A robot's lifting shaft passes up through a turret in its plastic cover. Dust and fingers that enter the turret must not get to the belts and motors beside the shaft, so the shaft needs a shield inside. Measure from the turret's top face downward, in mm.

- Turret top: ABS, 3 thick, with a round hole of 56 on the shaft's axis. Inside, the turret is about 70 across.
- A clamp collar on the shaft sweeps a circle of 48 as it turns, and travels the full height of the shield and out through the top.
- A fixed buffer plate, 86 across, lies 124 down. The shield must end close above it without touching.
- The shield comes off together with the cover.
- It carries only its own weight. Dry hall, 5 to 40 °C.
- Needed: 300 each year.

A plain tube is enough, and at 300 a year bought ABS tube beats any mould. ABS also bonds well to the ABS cover, so the shield is glued in and lifts off with it.

I use tube 60 across with a 4 mm wall. Its 52 mm bore leaves 2 mm round the turning collar. The outside clears the turret's wall by about 5 mm.

The tube is sawn to 121 mm, which ends it 3 mm above the buffer plate. The top 3 mm are turned down to 55.8, a light fit in the 56 hole and as long as the turret's top is thick, so the end finishes flush. The step this leaves is 2.1 mm wide. It bears against the underside of the turret's top, sets the height and takes glue.

The part in CadQuery (millimetres):

```python
"""Quill sleeve, the shield round the lifting shaft.

z = 0 is its lower end and z points up, so the turret's top face lies at z = 121.
The constants that end in _Z are heights above the robot's sole.
"""

import cadquery as cq

STROKE = 200
OVERTRAVEL = 1  # of the shaft, past each end of its stroke; the lower one brings the collar onto the buffer plate
LEAD_IN = 0.5
COVER_WALL = 3
TURRET_Z = 666
TURRET_HOLE = 56
SLEEVE_D, SLEEVE_WALL, SLEEVE_GAP, SLEEVE_PLAY = 60, 4, 3, 0.2  # it reaches down to the buffer's plate, and shuts the turret off from the drives
QUILL_Z = (297, 759)
UPPER_COLLAR = (45, 16)
STRIKE_Z = QUILL_Z[1] - UPPER_COLLAR[1] - STROKE - OVERTRAVEL

SLEEVE_Z = STRIKE_Z + SLEEVE_GAP
SLEEVE_LENGTH = TURRET_Z - SLEEVE_Z

inside, spigot, shoulder = SLEEVE_D / 2 - SLEEVE_WALL, (TURRET_HOLE - SLEEVE_PLAY) / 2, SLEEVE_LENGTH - COVER_WALL

result = (
    cq.Workplane("XY")
    .circle(SLEEVE_D / 2)
    .extrude(shoulder)
    .faces(">Z")
    .workplane()
    .circle(spigot)
    .extrude(COVER_WALL)
    .faces(">Z")
    .edges()
    .chamfer(LEAD_IN)
    .faces(">Z")
    .workplane()
    .hole(2 * inside)
)
```
